On a welding robot's boom, a welded frame on the slide tows an energy chain and brings its cables down to the arm. This is the frame's level member. Its datum is the centre of the cable port in the slide's side.

It starts on a 10 mm plate screwed over the port, with a 70 mm opening and M8 screws 62 mm either side of centre. It ends under a hollow upright, 80 mm deep and 100 mm wide, whose outer face is 510 mm from the slide. Hoses, welding lead and three small cables, up to 20 mm thick, run through it to the port. A 22 mm and a 10 mm cable leave downwards beneath the upright, through a rubber bush for a 54 mm hole. Rail guards pass 158 mm above the datum. The plate end carries about 0.2 kN m of dead weight, and 100 N of chain drag acts 0.84 m higher up. Build rate: 100 a year.

The cables need an enclosed way, so the member is a hollow section, 100 mm wide, 120 mm high, with 4 mm walls, in S235. Strength is ample: 0.2 kN m over a section modulus of 60,500 mm³ is 3 MPa.

At 100 mm wide it matches the upright, so their sides weld flush, and it leaves 5.5 mm beside the heads of the plate's M8 screws. Its top is 60 mm above the datum, far below the guards.

The outer end is mitred on the saw, 80 mm back over the 120 mm height. Cut to the same diagonal, the upright meets it in a corner that is open inside, and the cables turn through without a separate cut-out. The underside is 500 mm long and the top 420 mm.

The 54 mm hole is in the underside, 40 mm from the outer end, which is the middle of the upright's depth. It sits 14 mm off the centre line. The plate end is cut square for its weld.

The model, in build123d:

```python
"""Tow arm. x runs from the outer edge of its underside toward the slide, y away from the boom's tip, z up; the brief's datum is at (510, 0, 0)."""

import math
from build123d import *

RISER_W = 250
TOW_X = -635
TOW_D = 100
TOW_W = 80
TOW_ARM_H = 120
TOW_T = 4
TOW_PLATE_T = 10
TOW_OUTLET = (TOW_W / 2, -14)  # under the post, for the two trunks that plug into the arm
ARM_PORT_D = 54
XP = (1, 0, 0)
YP = (0, 1, 0)
ZP = (0, 0, 1)
ZN = (0, 0, -1)
CUT, KEEP = Mode.SUBTRACT, Mode.INTERSECT
HANGING = (Align.CENTER, Align.CENTER, Align.MAX)


def frame(at, way, across=None):
    """A place whose z axis points along way."""
    return Plane(origin=at, z_dir=way, x_dir=across or (YP if abs(way[0]) == 1 else ZP if way[0] else XP)).location


def outline(*corners):
    """A face through corners (x, y) or (x, y, radius)."""
    ends, edges = [], []
    for before, here, after in zip(corners[-1:] + corners[:-1], corners, corners[1:] + corners[:1]):
        p = Vector(*here[:2])
        a, b = (Vector(*before[:2]) - p).normalized(), (Vector(*after[:2]) - p).normalized()
        r, half = here[2] if len(here) > 2 else 0, math.acos(max(-1, min(1, a.dot(b)))) / 2
        ends.append((p + a * (r / math.tan(half)), p + (a + b).normalized() * (r / math.sin(half) - r), p + b * (r / math.tan(half))) if r else (p,))
    for here, after in zip(ends, ends[1:] + ends[:1]):
        if len(here) > 1:
            edges.append(Edge.make_three_point_arc(*here))
        if (after[0] - here[-1]).length > 1e-6:
            edges.append(Edge.make_line(here[-1], after[0]))
    return Face(Wire(edges))


def rect(x, y, r=0):
    return outline((x[0], y[0], r), (x[1], y[0], r), (x[1], y[1], r), (x[0], y[1], r))


def both(size, middle=0):
    return middle - size / 2, middle + size / 2


def pad(face, span, plane=Plane.XY, mode=Mode.ADD):
    """Extrudes a face drawn on plane between two heights."""
    extrude(plane.offset(min(span)) * face, amount=abs(span[1] - span[0]), dir=plane.z_dir, mode=mode)


def holes(way, points, d, depth):
    """Holes into a face that looks along way."""
    with Locations(*[frame(p, way) for p in points]):
        Cylinder(d / 2, depth, align=HANGING, mode=CUT)


def box_tube(w, h, wall, span, plane=Plane.XY):
    """Rectangular hollow section to EN 10219."""
    pad(rect(both(w), both(h), 2 * wall), span, plane)
    pad(rect(both(w - 2 * wall), both(h - 2 * wall), wall), span, plane, CUT)


TOW_ARM_L = -TOW_X - RISER_W / 2 - TOW_PLATE_T


def mitred_tube(height, length, start, end):
    """A tube along x whose upper face is shorter than the lower by start and end."""
    with BuildPart() as tube:
        box_tube(TOW_D, height, TOW_T, (0, length), Plane.YZ)
        pad(outline((0, -height / 2), (length, -height / 2), (length - end, height / 2), (start, height / 2)), both(TOW_D), Plane.XZ, KEEP)
    return tube.part


with BuildPart() as arm:
    add(mitred_tube(TOW_ARM_H, TOW_ARM_L, TOW_W, 0))
    holes(ZN, [(*TOW_OUTLET, -TOW_ARM_H / 2)], ARM_PORT_D, TOW_T)

result = arm.part
```
